- This ring joins the ends of a motor cage's bars electrically. One sits at each end of the rotor.
- Bars: 18 round copper bars of 2.8 mm, equally spaced on a radius of 16.9 mm. They stand 5 mm out of the rotor core and are brazed to this part.
- Core: 38 mm outside diameter; this part lies flat on its end.
- Shaft inside it: up to 29 mm diameter, not to be touched.
- Taped winding around it: 40.6 mm inside diameter, standing still.
- Speed: 24,000 rpm. Each ring carries about 1.5 times the current of one bar.
- Needed: 3,000 a year.

The ring has to conduct well, braze to copper bars and hold together at speed. I turn it from ETP copper and drill the 18 holes. This copper holds some oxygen, and turns brittle if it is brazed in hydrogen or with a reducing flame. The joints must be heated without either, for instance by induction in air.

It is 5 mm thick, so the bars end flush. The outside is 38 mm, level with the core, and the 29.4 mm bore clears the shaft by 0.2 mm all round. That gives a section of 4.3 × 5 = 21.5 mm², 3.5 times a bar's, for 1.5 times the current, so the ring runs cooler than the bars.

The holes are 2.85 mm, which leaves 0.05 mm of play for the braze to creep into. The joint must fill them completely. Spinning loads the full section to about 8,940 × 42.5² = 16 MPa. Across an empty hole only 1.45 of the 4.3 mm is left, and the stress would be 48 MPa, close to the yield of copper softened by brazing.

CAD program (build123d, mm):

```python
"""End ring."""

from math import cos, radians, sin
from build123d import *

EDGE = 0.5
ROTOR_D = 38
BARS = 18
BAR_HOLE = 2.85
BAR_R = 16.9
END_RING_BORE = 29.4
END_RING_H = 5


def polar(r, *angles):
    return [(r * cos(radians(a)), r * sin(radians(a))) for a in angles]


def circle_of(r, count, start):
    return polar(r, *[start + 360 * i / count for i in range(count)])


BAR_PLACES = circle_of(BAR_R, BARS, 0)
BASE, CUT = (Align.CENTER, Align.CENTER, Align.MIN), Mode.SUBTRACT


def revolved(*corners, mode=Mode.ADD):
    """Revolves a half section of (diameter, z) corners about Z; a third number chamfers its corner."""
    with BuildSketch(Plane.XZ) as half:
        Polygon(*[(d / 2, z) for d, z, *_ in corners], align=None)
        for d, z, size in [c for c in corners if len(c) == 3]:
            chamfer(half.vertices().sort_by_distance((d / 2, z))[0], size)
    revolve(half.sketch, Axis.Z, mode=mode)


def holes(places, d, z, depth):
    """Holes from the face at z; a negative depth goes down."""
    with Locations(*[(x, y, min(z, z + depth)) for x, y in places]):
        Cylinder(d / 2, abs(depth), align=BASE, mode=CUT)


def ring(bore, d, length, edge=EDGE):
    with BuildPart() as part:
        revolved((bore, 0, edge), (d, 0, edge), (d, length, edge), (bore, length, edge))
    return part.part


with BuildPart() as part:
    add(ring(END_RING_BORE, ROTOR_D, END_RING_H, 0.2))
    holes(BAR_PLACES, BAR_HOLE, 0, END_RING_H)

result = part.part
```
